- Lets a cutting torch tilt 0 to 45° and locks it, and moves up and down 20 mm with it.
- Datum: tilt axis, along x; y across, z up.
- Torch bracket: 11.96 spigot, 24.08 long, along x. A 26 mm ring on it bears on the face at x 12; a 4 mm pin in the ring, on radius 9.5, stands 2.5 out and swings from +y up toward +z. The ring's tilt marks, every 15°, are read against a dot on the −y side, at z 0.
- Guide above: 13 bore on the z axis. Its mouth is 10 from the datum at the top of travel, 30 at the bottom.
- Lifting screw in that bore: M8. Its end is 12 to 32 from the datum; its collar comes down to 40.6.
- Guide rod: M6, at y 25, shoulder at z 10.
- Plate: 23 below at the lowest.
- Hold 3 N m about x, 20 N along z. Heat.
- 400 a year.

One milled brass piece joins the tilt bearing to the lifting post. The post is 12.96 across and ends 40 above the tilt axis. That stays 0.6 under the screw's collar at the top, and at the bottom it keeps 10 mm in the guide and 8 mm on the screw. Its M8 thread is 28.5 deep: it ends at z 11.5, still past the screw's end at 12, and the point of the tapping drill ends at z 6.7, which leaves 0.7 of brass over the spigot's bore. With a thread 30 deep the point would end at z 5.2 and break 0.8 into that bore, so that grease from the screw could reach the clamped spigot.

The 12 mm bore is slit downward only, so the side with the post stays whole. An M5 × 16 cap screw through the lug, 13.5 below the axis, closes the slit; it takes a 4 mm key. At a friction of 0.15, 3 N m needs 3 / (2 × 0.15 × 0.006) = 1,670 N on each side of the spigot, so holding has to be tested. The test must also set the key's torque, as the wall beside the bore is only 4 thick and must not bend for good.

An arc slot, 4.1 wide and 3 deep, takes the ring's pin and stops it at 0 and 45°. An arm to y 32 carries the guide rod's thread. The lug ends at z −19, which leaves 4 above the plate. The cap screw's head, 8.5 across, reaches only z −17.75. A wing screw 22 across would reach z −24.5 with its wings upright, 1.5 into the plate at the lowest; wings of 17 would clear it by 1, but give the fingers less to turn.

CAD program (build123d, mm):

```python
"""Bevel tee."""

import math
from collections import namedtuple
from build123d import *

INDEX_DOT = (1.5, 0.3)
TORCH_Y = -111
GUIDE_Y = -86
POST_D = 13
POST_H = 40
TEE_W, TEE_R, SPIGOT_D, TEE_SCREW_Z = 24, 10, 12, -13.5
BEVEL_SWING = 45
SCALE_PIN, SCALE_PIN_R = (4, 8), 9.5
SLIT = 1.5
X, Y, Z = Vector(1, 0, 0), Vector(0, 1, 0), Vector(0, 0, 1)
DOWN = (Align.CENTER, Align.CENTER, Align.MAX)
COARSE = {2: 0.4, 3: 0.5, 4: 0.7, 5: 0.8, 6: 1, 8: 1.25, 10: 1.5, 12: 1.75}


def polar(r, angle, about=(0, 0)):
    return about[0] + r * math.cos(math.radians(angle)), about[1] + r * math.sin(math.radians(angle))


def at(origin, axis=Z, x=None):
    """A place whose Z is the axis."""
    return Plane(origin, x_dir=x or (Y if abs(Vector(axis).X) > 0.99 else (X - axis * axis.X)), z_dir=axis).location


def outline(points, plane=Plane.XY):
    """A closed outline through points (x, y), or (x, y, radius) at a rounded corner."""
    corners = []
    for before, point, after in zip(points[-1:] + points[:-1], points, points[1:] + points[:1]):
        here = Vector(*point[:2])
        back, on = (Vector(*before[:2]) - here).normalized(), (Vector(*after[:2]) - here).normalized()
        if len(point) < 3 or not point[2]:
            corners.append([here])
            continue
        half = math.radians(back.get_angle(on)) / 2
        reach, rise = point[2] / math.tan(half), point[2] / math.sin(half) - point[2]
        corners.append([here + back * reach, here + (back + on).normalized() * rise, here + on * reach])
    edges = []
    for corner, following in zip(corners, corners[1:] + corners[:1]):
        if len(corner) == 3:
            edges.append(Edge.make_three_point_arc(*corner))
        if (following[0] - corner[-1]).length > 1e-6:
            edges.append(Edge.make_line(corner[-1], following[0]))
    return plane * Face(Wire(edges))


def profile(start, outside, inside=(), edge=0.4):
    """Half section (r, z) of a turned piece. From z = start each row (diameter, z) runs on to its z; two diameters make a cone.
    Corners are chamfered by edge as lead-ins, but for those of narrow grooves."""
    def run(rows):
        points, z = [], start
        for d, end in rows:
            first, last = d if isinstance(d, tuple) else (d, d)
            points += [p for p in ((first / 2, z), (last / 2, end)) if p not in points[-1:]]
            z = end
        return points

    ring = run(outside) + run(inside or [(0, outside[-1][1])])[::-1]
    points = [Vector(*p) for p in ring]
    count = len(points)
    turn = [(points[k] - points[k - 1]).normalized().cross((points[(k + 1) % count] - points[k]).normalized()).Z for k in range(count)]
    result = []
    for k, here in enumerate(points):
        back, on = points[k - 1] - here, points[(k + 1) % count] - here
        groove = any(turn[(k + s) % count] < -0.99 > turn[(k + 2 * s) % count] and turn[(k + 2 * s) % count] < -0.99
                     and abs(points[(k + s) % count].Y - points[(k + 2 * s) % count].Y) < 3 for s in (-1, 1))
        size = math.floor(min(edge, 0.4 * back.length, 0.4 * on.length) * 10 + 1e-6) / 10
        if turn[k] > 0.99 and here.X > 0 and size >= 0.2 and not groove:
            result += [tuple(here + way.normalized() * size)[:2] for way in (back, on)]
        elif abs(turn[k]) > 1e-9:
            result.append(ring[k])
    return result


def half_section(points):
    return outline(points, Plane.XZ)


def arc_slot(radius, start, end, width, about=(0, 0), plane=Plane.XY):
    with BuildSketch(plane) as slot:
        SlotArc(Edge.make_three_point_arc(*(polar(radius, a, about) for a in (start, (start + end) / 2, end))), width)
    return slot.sketch


Bore = namedtuple("Bore", "kind at along d depth pitch sink", defaults=(None, 0))


def thread_pitch(hole):
    return hole.pitch or COARSE[hole.d]


def pilot(hole):
    """Diameter and depth of the drill that goes first."""
    if hole.kind == "tap":
        return round(hole.d - thread_pitch(hole) + 0.01, 1), hole.depth + 2.2 * thread_pitch(hole)
    return (round(hole.d - (0.2 if hole.d < 13 else 0.5), 1), hole.depth + 0.6) if hole.kind == "ream" else (hole.d, hole.depth)


def flat_bottomed(hole):
    return hole.kind in ("flat", "bore") or hole.kind == "tap" and hole.d > 14


def holes(bores):
    """Cuts these holes from the part that is being built."""
    for hole in bores:
        d, depth = pilot(hole)
        point = 0 if flat_bottomed(hole) else d / 2 / math.tan(math.radians(59))
        sink = hole.sink or (hole.d + 0.8) * (hole.kind in ("ream", "bore"))
        mouth = [(sink / 2, 0), (hole.d / 2, (sink - hole.d) / 2)] if sink > hole.d else [(hole.d / 2, 0)]
        floor = [(d / 2, hole.depth), (d / 2, depth)] if depth > hole.depth else []
        with Locations(at(hole.at, Vector(hole.along).normalized())):
            add(Solid.revolve(half_section([(0, 0), *mouth, (hole.d / 2, hole.depth), *floor, (0, depth + point)]), 360, Axis.Z), mode=Mode.SUBTRACT)


TEE_LUG = 8
TEE = [(-TEE_R, TEE_R), (-TEE_R, -5.5, 5), (-TEE_LUG, -8.5, 4.2), (-TEE_LUG, -19, 2), (TEE_LUG, -19, 2), (TEE_LUG, -8.5, 4.2), (14, -1, 6), (32, -1, 3), (32, TEE_R)]
TEE_POST = profile(TEE_R - 1, [(POST_D - 0.04, POST_H)])
TEE_SLOT = (SCALE_PIN_R, 0, BEVEL_SWING, SCALE_PIN[0] + 0.1)
TEE_HOLES = dict(spigot=[Bore("ream", (TEE_W / 2, 0, 0), -X, SPIGOT_D, TEE_W + 1)], post=[Bore("tap", (0, 0, POST_H), -Z, 8, 28.5)],  # the drill's point leaves 0.7 over the spigot's bore
                 jig=[Bore("tap", (0, GUIDE_Y - TORCH_Y, TEE_R), -Z, 6, 14), Bore("tap", (0, -TEE_LUG, TEE_SCREW_Z), Y, 5, 18), Bore("drill", (0, -TEE_LUG, TEE_SCREW_Z), Y, 5.5, TEE_LUG - 0.7),  # for a cap screw, as wings 22 across would meet the plate
                      Bore("drill", (TEE_W / 2 - 1.5, -TEE_R, 0), Y, *INDEX_DOT)])

with BuildPart() as tee:
    extrude(outline(TEE, Plane.YZ), TEE_W / 2, both=True)
    revolve(half_section(TEE_POST), Axis.Z)
    Box(TEE_W, SLIT, 20, align=DOWN, mode=Mode.SUBTRACT)
    extrude(arc_slot(*TEE_SLOT, plane=Plane.YZ.offset(TEE_W / 2)), 3, dir=-X, mode=Mode.SUBTRACT)
    for group in TEE_HOLES.values():
        holes(group)

result = tee.part
```
